Inside a combat robot, this upright piece holds the lifter's gearbox and the inner bearing of its crankshaft, and spreads their pull into the frame. From the crank axis, x rearward and z up, the gearbox axis is at (130, -10), with a 50 mm pilot and four M6 screws on a 66 mm circle. The bearing housing has a 66 mm spigot and four M5 screws on an 82 mm circle. Five cross tubes, 30 x 15 mm, pass at (-338, -65.5), (-219, -65.5), (155, -65.5), (-219, 75.5) and (-95, 75.5). Two tray bars butt against it at (-192, -68) and (72, -68). Battery plugs occupy the space above z 37 behind x 148. The bearing pulls forward with up to 22 kN. One is needed a year, and mass is tight.

The main loads lie close to one plane, so a flat plate does the work: 4 mm S355, laser-cut and welded to the tubes. It is notched at all five tubes, which locate it and share the pull.

Metal stays where force runs. There is an 18 mm chord along the bottom, a 14 mm chord at the top, and struts from the crank to the tubes. Two windows and a slot take out the rest. The upper edge falls towards the rear and passes under the battery plugs. At the bearing, 22 kN on a 66 x 4 mm seat is 83 MPa. The laser also cuts the gearbox pilot and all screw holes, so the two shafts keep their distance.

CAD program (CadQuery, mm):

```python
"""Lift plate. A truss that carries the gearbox and the crank's inner bearing, and shares the bearing's pull among all five cross tubes.
Drawn flat, x to the rear and y up, with the crank axis at (395, -5)."""

from math import cos, radians, sin
import cadquery as cq

CLEAR = {3: 3.4, 4: 4.5, 5: 5.5, 6: 6.6, 8: 9, 10: 11}  # ISO 273 clearance holes
TYRE_D = 254
AXLE_Z = TYRE_D / 2
FRONT_X = 156
CRANK_X = 395
CRANK_Z = 122
GEAR_X = CRANK_X + 130
GEAR_Z = 112
ROOM_H = 196
MOUNT_H = 20
CROSS_W = 30
TUBE_H = 15
THICK = 4
FRAME_HALF = ROOM_H / 2 - MOUNT_H
RAIL_RISE = FRAME_HALF - TUBE_H / 2
FRAME_X0 = 42
PORTAL_X = FRONT_X + 20
DUCT_X = 300
CROSS_X = 550
CROSS_TUBES = [(FRAME_X0 + CROSS_W / 2, -1), (PORTAL_X, -1), (CROSS_X, -1), (PORTAL_X, 1), (DUCT_X, 1)]  # x, and -1 for a lower tube or 1 for an upper one
LIFT_CHORDS = (18, 14)
HOUSING_D = 66
HOUSING_PCD = 82
GEAR_PILOT = 50
GEAR_PCD = 66


def polar(radius, angle):
    return radius * cos(radians(angle)), radius * sin(radians(angle))


def window(*corners, radius=10):
    return cq.Sketch().polygon([*corners, corners[0]]).vertices().fillet(radius)


def circle_of(diameter, count, start=0, at=(0, 0)):
    return [(at[0] + x, at[1] + y) for x, y in (polar(diameter / 2, start + 360 * k / count) for k in range(count))]


def level(points):
    """Upright plates are drawn about axle height."""
    return [(u, z - AXLE_Z) for u, z in points]


HOUSING_BOLTS = circle_of(HOUSING_PCD, 4, 0, (CRANK_X, CRANK_Z))
GEAR_BOLTS = circle_of(GEAR_PCD, 4, 45, (GEAR_X, GEAR_Z))
WELD_PLAY = 0.4

low, high, end = 2 - FRAME_HALF, FRAME_HALF - 6, CROSS_X + CROSS_W / 2
nose, sill, soffit = FRAME_X0 + CROSS_W - 5, low + LIFT_CHORDS[0], high - LIFT_CHORDS[1]
plate = (
    cq.Workplane("XY")
    .polyline([(nose, low), (end, low), (end, 8), (CROSS_X, 25), (CRANK_X, 50), (DUCT_X + 26, high), (PORTAL_X, high), (PORTAL_X, sill + 10), (PORTAL_X - 20, sill), (nose, sill)])
    .close()
    .extrude(THICK)
    .pushPoints([(x, way * RAIL_RISE) for x, way in CROSS_TUBES])
    .rect(CROSS_W + WELD_PLAY, TUBE_H)
    .cutBlind(THICK)
    .pushPoints([(466, -22)])
    .slot2D(74, 36, 90)
    .cutBlind(THICK)
)
for opening in (
    window((188, sill), (360, sill), (338, -20), (338, 16), (314, 44), (274, 44), radius=6),
    window((184, -40), (268, soffit), (184, soffit), radius=4),
):
    plate = plate.cut(cq.Workplane("XY").placeSketch(opening).extrude(THICK))
for size, points in ((HOUSING_D, [(CRANK_X, CRANK_Z)]), (GEAR_PILOT + WELD_PLAY, [(GEAR_X, GEAR_Z)]), (CLEAR[5], HOUSING_BOLTS), (CLEAR[6], GEAR_BOLTS)):
    plate = plate.pushPoints(level(points)).circle(size / 2).cutBlind(THICK)

result = plate
```
